If a vertical ram overruns downward, a bar across its head lands on two buffers, one on each side. Design the ledge that carries one buffer. It is fixed to the face of a 15 mm steel tower plate. The buffer is 60 in diameter with an M10 stud 12 long; its axis stands 81.5 in front of the tower's face and 123 from the ram's centre line. A guide block reaches out to 89 from that line, and a moving cable trough passes 141 in front of the tower's face. Beneath the ledge's centre line there will be a welded rib, 10 thick, 60 deep at the tower and 120 long. The buffer can press down with 15 kN. 160 are needed each year.

At 15 kN and 81.5 mm the root moment is 1.22 kN m. A 60 x 15 bar alone would see 540 MPa and yield. With the rib below, the two act as a T-section and the stress falls to about 90 MPa. The shelf therefore only needs to be a good top flange.

A length of 60 x 15 flat bar in S235 does it, sawn to 120 mm and welded to the tower. The width equals the buffer's diameter and leaves 4 mm to the guide block. The length matches the rib, supports the whole buffer and stays 21 mm from the trough.

The M10 thread goes through the 15 mm. The 12 mm stud ends inside it, so it does not meet the rib that runs right underneath.

CAD program (FreeCAD, mm):

```python
"""Buffer shelf. The origin is the middle of its underside; the end at y = +60 is welded to the tower, and the buffer stands on top."""

import FreeCAD as App
import Part
from FreeCAD import Vector

SEAT_T = 13.5
BUFFERS = {"Travel": (60, 60, 10), "Lift": (60, 60, 10), "Ram": (40, 40, 8), "Table": (30, 20, 8)}
PLATE_T = 15
RAM_D = 150
LIFT_BLOCK = dict(w=48, h=40, length=84, steel=58, under=5.5, holes=17.5, screw=6, tapped=8)  # HGH25CA
LIFT_SEAT_Y = RAM_D / 2 + SEAT_T
TOP_STOP_Y = 45
SEAT_DEPTH = 2
TOWER_Y = LIFT_SEAT_Y + LIFT_BLOCK["h"] - SEAT_DEPTH
SHELF = (60, 120)


def flat_bar(w, length, thick, *holes):
    """A length of flat bar along y, on z = 0; holes are (points, diameter)."""
    piece = Part.makeBox(w, length, thick, Vector(-w / 2, -length / 2, 0))
    for points, d in holes:
        for x, y in points:
            piece = piece.cut(Part.makeCylinder(d / 2, thick + 2, Vector(x, y, -1)))
    return piece


SHELF_HOLES = [(0, TOP_STOP_Y - TOWER_Y + SHELF[1] / 2)]


def make_buffer_shelf():
    return flat_bar(*SHELF, PLATE_T, (SHELF_HOLES, BUFFERS["Lift"][2]))


result = make_buffer_shelf()
Part.show(result)
```
